The right wheel of a robot vacuum cleaner is driven by greased spur gears in an open-sided case, which needs a cover that keeps dust out and holds the free ends of two 2 mm gear pins. Measured from the axle toward the motor, gears of 13.1, 12.4 and 12.9 mm radius turn at 0, 16.1 and 31.1 mm and the motor's pinion at 46.6 mm, inside a 1.5 mm wall that clears the gears by 0.6 mm; at the motor the wall's inside follows circles of 4.6 mm radius round the pinion, 3 mm round two screws 8.5 mm to each side of the shaft line, and 3.6 mm between them, at 45.1 mm and 5 mm to each side; above the case's rim the axle gear rises 3.8 mm, the gears on the pins 3.9 and 2.6 mm, their pins 5.2 and 4.6 mm, and a hood leaves 6.7 mm. Pilots for 2.2 mm screws lie at 8.4 mm, 15 mm above and below the shaft line, and at 23.5 mm, 15.2 mm below it; a jammed wheel pushes the free end of the pin at 16.1 mm across that line with up to 40 N, and 100,000 covers a year are needed.

Moulded ABS is enough here, since the case carries the wheel and the cover sees only pin loads. The gears' grease must be one that suits ABS, such as a PAO grease without esters, or the cover may crack at its screws. Its outline repeats the case's wall, 1.5 mm thick, with the ceiling 4.1 mm over the rim.

Two blind seats trap the pins and also locate the cover. The pin at 31.1 mm sits in a round 2.05 mm hole. The one at 16.1 mm sits in a slot that is 0.3 mm longer than wide, along the shaft line, so a small error in pin spacing does not jam the cover. The slot's flanks still take the load across the line: over 2 x 0.9 mm, leaving out the pin's chamfer, 40 N gives 22 MPa, which ABS bears.

That seat's boss stands 6.1 mm over the rim, inside the hood's 6.7 mm. Screw heads are sunk onto 1.6 mm floors, and a 0.2 mm recess over the axle gear clears the mark of its gate.

The part in build123d (millimetres):

```python
"""Right gear cover, drawn as the left one and then mirrored. In the result the axle is at x = -5, y = -32, the case's rim at z = 125, and the robot's up is -y."""

import math
from build123d import *

THIN = 1.6
DRAFT = 0.6
GAP = 0.2  # between mouldings
SEAT_FLOOR = 0.8
SMALL_CLEAR = 2.4
SMALL_HEAD = 4.7
SIDES = (-1, 1)  # left, right
AXLE = (-5, 32)
ARM_SLOPE = 172
CASE_SPLIT = 125
COVER_Y = 130.6
CASE_WALL = 1.5
CASE_CORNER = 0.75
GEAR_ROOM = 0.6
WHEEL_STAGES = [(0.5, 12, 50), (0.5, 12, 48), (0.7, 10, 36)]  # module, pinion, wheel
GEAR_SEATS = [(116.2, 119.7, 129.1), (115.6, 117.4, 127.7)]  # second and first gear: the pin's foot and the faces beside the gear
SHIFT = 0.25
PIN_D = 2
GEAR_PIN_L = 14
PIN_SLOT = 0.15
MOTOR_PITCH = 17


def polar(r, angle, about=(0, 0)):
    return about[0] + r * math.cos(math.radians(angle)), about[1] + r * math.sin(math.radians(angle))


def discs(d, *places):
    with BuildSketch() as sketch:
        with Locations(*(places or [(0, 0)])):
            Circle(d / 2)
    return sketch.sketch


def link(a, b, d):
    with BuildSketch() as sketch:
        SlotCenterPoint(((a[0] + b[0]) / 2, (a[1] + b[1]) / 2), b, d)
    return sketch.sketch


def prism(outline, start, end, draft=DRAFT, plane=Plane.XY):
    """The outline drawn from start to end along the plane's normal, narrowing by its draft."""
    with BuildPart() as drawn:
        extrude(outline, abs(end - start), dir=(0, 0, 1), taper=draft)
    solids = [solid if solid.center().Z * (end - start) > 0 else solid.mirror(Plane.XY) for solid in drawn.solids()]
    return Part(solids).moved(plane.location * Pos(0, 0, start))


def cupped(outline, start, end, r, draft=DRAFT):
    """A prism whose far end has rounded edges: the outside of a cup, or the room in it."""
    with BuildPart() as cup:
        add(prism(outline, start, end, draft))
        fillet(cup.edges().group_by(Axis.Z)[-1 if end > start else 0], r)
    return cup.part


def pad(*sizes, **words):
    add(prism(*sizes, **words))


def pocket(*sizes, **words):
    add(prism(*sizes, **words), mode=Mode.SUBTRACT)


def drill(d, places, start, end, plane=Plane.XY):
    pocket(discs(d, *places), start, end, 0, plane)


def centres(stages, start, ways):
    """The shafts of a gear train from its output to its motor."""
    shafts = [start]
    for (module, pinion, wheel), way in zip(reversed(stages), ways):
        shafts.append(polar(module * (pinion + wheel) / 2, way, shafts[-1]))
    return shafts


WHEEL_SHAFTS = centres(WHEEL_STAGES, AXLE, [ARM_SLOPE] * 3)


def tip_r(module, count, shift):
    return module * (count / 2 + 0.95 + shift)


def wheel_r(stage):
    return tip_r(stage[0], stage[2], -SHIFT)


def beside(a, b, along, off):
    """The point so far along the line from a to b, and so far to its left."""
    way = math.degrees(math.atan2(b[1] - a[1], b[0] - a[0]))
    return polar(off, way + 90, polar(along, way, a))


def motor_screws(shafts, pitch=MOTOR_PITCH):
    return [beside(shafts[-1], shafts[-2], 0, side * pitch / 2) for side in SIDES]


def gear_lobes(stages, shafts):
    return [(at, wheel_r(stage) + GEAR_ROOM) for stage, at in zip(reversed(stages), shafts)]


def lobed(circles, grow, start, end, mode=Mode.ADD, corner=0.0):
    """The wall round a row of gears, or the room in it."""
    for at, r in circles:
        outline = discs(2 * (r + grow), at)
        add(cupped(outline, start, end, corner) if corner else prism(outline, start, end), mode=mode)


ARM_LOBES = [*gear_lobes(WHEEL_STAGES, WHEEL_SHAFTS), (WHEEL_SHAFTS[-1], 4.6), *[(at, 3) for at in motor_screws(WHEEL_SHAFTS)],
             *[(beside(WHEEL_SHAFTS[-1], WHEEL_SHAFTS[-2], 1.5, side * 5), 3.6) for side in SIDES]]
ARM_SCREWS = [beside(AXLE, WHEEL_SHAFTS[1], along, off) for along, off in ((8.4, 15), (8.4, -15), (23.5, 15.2))]


def make_left_gear_cover():
    ceiling = COVER_Y - CASE_WALL
    with BuildPart() as cover:
        lobed(ARM_LOBES, CASE_WALL, CASE_SPLIT, COVER_Y)
        pad(discs(SMALL_HEAD + 2.3, *ARM_SCREWS), CASE_SPLIT, COVER_Y)
        lobed(ARM_LOBES, 0, CASE_SPLIT, ceiling, Mode.SUBTRACT, CASE_CORNER)
        drill(11, [AXLE], ceiling, ceiling + GAP)  # clears the axle gear's gate
        for at, (foot, low, high) in zip(WHEEL_SHAFTS[1:3], GEAR_SEATS):  # blind seats that trap the pins
            end = foot + GEAR_PIN_L + 0.1
            pad(discs(4.4, at), high, end + SEAT_FLOOR, 0)
            drill(PIN_D + 0.05, [at], high, end)
        # The pin that sits deeper in the case has a slot along the line to the other: it clocks the cover and bears the teeth's force
        (foot, low, high), ends = GEAR_SEATS[0], [polar(side * PIN_SLOT, ARM_SLOPE, WHEEL_SHAFTS[1]) for side in SIDES]
        pocket(link(*ends, PIN_D + 0.05), high, foot + GEAR_PIN_L + 0.1, 0)
        pocket(discs(SMALL_HEAD, *ARM_SCREWS), COVER_Y, CASE_SPLIT + THIN)
        drill(SMALL_CLEAR, ARM_SCREWS, CASE_SPLIT, COVER_Y)
    return cover.part


piece = make_left_gear_cover()

with BuildPart() as other:
    add(piece)
    mirror(about=Plane.XZ, mode=Mode.REPLACE)

result = other.part
```
